A hose brings power and air to the spindle on a robot's tool flange. Its end must be held beside the spindle, and the holder's distance must be adjustable. Design the rod that carries it, pointing straight out from the flange's axis. Distances are from that axis.

- Inner end: a lug 20 mm thick, reaching out to 156 mm. Its flat side lies 7.5 mm beside the rod's centre line and has M8 threads at 118 and 144 mm.
- Outer end: a clamp for a 25 mm round rod, 52 mm long, set at 225 mm. It should be able to move outward by 30 mm or more.
- The hose pulls with up to 105 N, 94 mm to the side of the rod.
- Each robot has one: 3,000 a year.

The clamp sets the diameter, so I start from 25 mm bright bar in C45, which needs only facing and chamfering. It runs from 106 to 290 mm, and so leaves 39 mm beyond the clamp for adjustment.

The lug's side lies 7.5 mm off the centre line. Milling the inner end flat to that depth on both sides gives a 15 mm tang, with a level seat for the screw heads too. The flats end at 158 mm, 2 mm past the lug, so the shoulder does not foul it.

Two 9 mm holes take the M8 screws. Two screws, 26 mm apart, stop the rod from swinging on the lug. With the clamp moved out by all 39 mm, the hose's pull bends the tang at the outer hole with 105 × 0.120 = 12.6 N m, about 26 MPa at worst. Its 94 mm offset adds 9.9 N m of twist, about 8 MPa before the hole is counted. That leaves a wide margin for a hose that snags.

CAD program (FreeCAD, mm):

```python
"""Hose rod."""

import FreeCAD as App
import Part
from FreeCAD import Vector

LEAD_IN = 0.5
CLEARANCE = {3: 3.4, 4: 4.5, 5: 5.5, 6: 6.6, 8: 9, 10: 11, 12: 13.5, 16: 17.5, 20: 22, 24: 26}

HOLDER_RING = (216, 20, 188, 156)  # from, thick, outside, reach of the lug
TANG = 15
TANG_START = 106
TANG_SCREWS = (118, 144)

rod = Part.makeCylinder(25 / 2, 290 - TANG_START, Vector(0, 0, TANG_START))
rims = [e for e in rod.Edges if isinstance(e.Curve, Part.Circle)]
rod = rod.makeChamfer(LEAD_IN, rims)

flat_depth = 13 - TANG / 2
flat_start = HOLDER_RING[3] - 34 - 72 / 2
flats = [Part.makeBox(flat_depth, 50, 72, Vector(x, -25, flat_start)) for x in (TANG / 2, -13)]

screws = [
    Part.makeCylinder(CLEARANCE[8] / 2, TANG + 2, Vector(-TANG / 2 - 1, 0, z), Vector(1, 0, 0))
    for z in TANG_SCREWS
]

result = rod.cut(flats + screws)
Part.show(result)
```
